The robot's last reducer and its motor must become one unit that slides into the wrist from the front. Your part joins them. Let z = 0 be the reducer's seat, forward positive.

In front: the reducer's fixed ring, 49 mm outside, with eight M3 threads on 43 mm. Its 70 mm outer ring turns from z 4 on. Behind, at z −10: a 55 mm motor adapter with a 35.99 mm spigot and an O-ring, held by four M3 screws on 48 mm that reach 6 mm past its face. Reducer and motor must run true within a few hundredths. The wrist's front face lies at z −6, with a 56 mm bore and four M4 threads on a 76 × 34 mm rectangle. Peak loads are 12 N m of twist and 16 N m of bending. Grease inside, dry cell outside, 400 a year.

Concentricity rules this one, so I mill it from solid 6061-T6. The ring's 49.01 mm pilot and the adapter's 36 mm bore are cut in line, each with 0.01 mm of play.

The flange is 86 mm high, to reach round the M4 screws, 72 mm wide and 6 mm thick, with cut corners. Bending of 16 N m can come from any side. It is worst across the width, where the pairs stand 34 mm apart: 470 N on a pair of them, far below the preload of two M4 screws. Behind it a 55.8 mm spigot, 4 mm long, enters the wrist and brings the middle to the 10 mm that the adapter needs. In front a lip 2 mm high surrounds the reducer's fixed ring and stays short of the turning one.

A 14° cone at the rear of the bore squeezes the O-ring in without cutting it. A small milled mark serves as the axis's zero. The outside is powder coated, with the fits masked.

CAD program (OpenSCAD, mm):

```openscad
// J6 plate. z runs forward from the reducer's seat, and x up.

$fn = 96;
eps = 0.01;

PITCH = 0.5;  // M3
CLEARANCE_3 = 3.4;
CLEARANCE_4 = 4.5;
FINE = 0.01;  // off each of the four pilots that centre a motor's wave generator: together they let it stray 0.02
EASY = 0.2;  // round a wave washer, or the spigot of a flange that carries a whole drive
LEAD_IN = 0.5;
MARK_WIDTH = 2;

ADAPTER_THICK = 10;
ENTRY_ANGLE = 14;  // the cone that squeezes an adapter's O-ring as it enters its bore
ENTRY_LENGTH = 1.8;

// The reducer, size 14
inner = 49;
inner_pcd = 43;
count = 8;
phase = 22.5;  // of the inner bolt circle

// The drive
wall = 10;
bore = 36;
screw_pcd = 48;
screw = [3, 16];

J6_FACE = 44;
WRIST_FRONT = 38;
J6_SPIGOT = 56;
J6_PLATE = [[-43, -24], [-30, -36], [30, -36], [43, -24], [43, 24], [30, 36], [-30, 36], [-43, 24]];
J6_PLATE_CORNER = 4;
J6_PLATE_GRIP = J6_FACE - WRIST_FRONT;
J6_PILOT_HEIGHT = 2;
J6_MARK_RUN = [[0, -40], [0, -36.2]];
J6_MARK_DEPTH = 4;


module polar(pcd, count, phase = 0) {
    for (k = [0 : count - 1])
        rotate([0, 0, phase + 360 * k / count])
            translate([pcd / 2, 0, 0])
                children();
}

module flange() {
    translate([0, 0, -J6_PLATE_GRIP])
        linear_extrude(J6_PLATE_GRIP)
            offset(r = J6_PLATE_CORNER)
                offset(delta = -J6_PLATE_CORNER)
                    polygon(J6_PLATE);
}

// The spigot behind the flange and the rim round the reducer's pilot
module spigot_and_rim() {
    r = (J6_SPIGOT - EASY) / 2;
    rim = inner / 2 + 3;
    rotate_extrude()
        polygon([
            [0, -wall],
            [r - LEAD_IN, -wall],
            [r, -wall + LEAD_IN],
            [r, -J6_PLATE_GRIP / 2],
            [rim, -J6_PLATE_GRIP / 2],
            [rim, J6_PILOT_HEIGHT],
            [0, J6_PILOT_HEIGHT]
        ]);
}

// Bored in line: the circular spline's pilot and the adapter's bore, with the lead-in on the motor's side
module fine_seats() {
    r = bore / 2;
    pilot = (inner + FINE) / 2;
    flare = ENTRY_LENGTH * tan(ENTRY_ANGLE);
    rotate_extrude()
        polygon([
            [0, -wall - eps],
            [r + flare, -wall - eps],
            [r + flare, -wall],
            [r, ENTRY_LENGTH - wall],
            [r, -LEAD_IN],
            [r + LEAD_IN, 0],
            [pilot, 0],
            [pilot, J6_PILOT_HEIGHT - LEAD_IN],
            [pilot + LEAD_IN, J6_PILOT_HEIGHT],
            [pilot + LEAD_IN, J6_PILOT_HEIGHT + eps],
            [0, J6_PILOT_HEIGHT + eps]
        ]);
}

// A milled match mark
module notch() {
    translate([0, 0, -J6_MARK_DEPTH])
        linear_extrude(J6_MARK_DEPTH + eps)
            hull()
                for (p = J6_MARK_RUN)
                    translate(p) circle(d = MARK_WIDTH);
}

// Blind holes end in a 140 degree point.
module tapped() {
    r = screw[0] / 2;
    core = (screw[0] - PITCH) / 2;
    depth = screw[1] - ADAPTER_THICK + 1.6 * PITCH;
    drilled = depth + 1.6 * PITCH;
    rotate_extrude()
        polygon([
            [0, -eps],
            [r, -eps],
            [r, depth],
            [core, depth],
            [core, drilled],
            [0, drilled + core * tan(20)]
        ]);
}

difference() {
    union() {
        flange();
        spigot_and_rim();
    }

    fine_seats();
    notch();

    // Screws into the reducer
    polar(inner_pcd, count, phase)
        translate([0, 0, -wall - eps])
            cylinder(d = CLEARANCE_3, h = wall + 2 * eps);

    // Screws of the motor's adapter
    polar(screw_pcd, 4)
        translate([0, 0, -wall])
            tapped();

    // Screws that hold the plate
    for (x = [-38, 38], y = [-17, 17])
        translate([x, y, -J6_PLATE_GRIP - eps])
            cylinder(d = CLEARANCE_4, h = J6_PLATE_GRIP + 2 * eps);
}
```
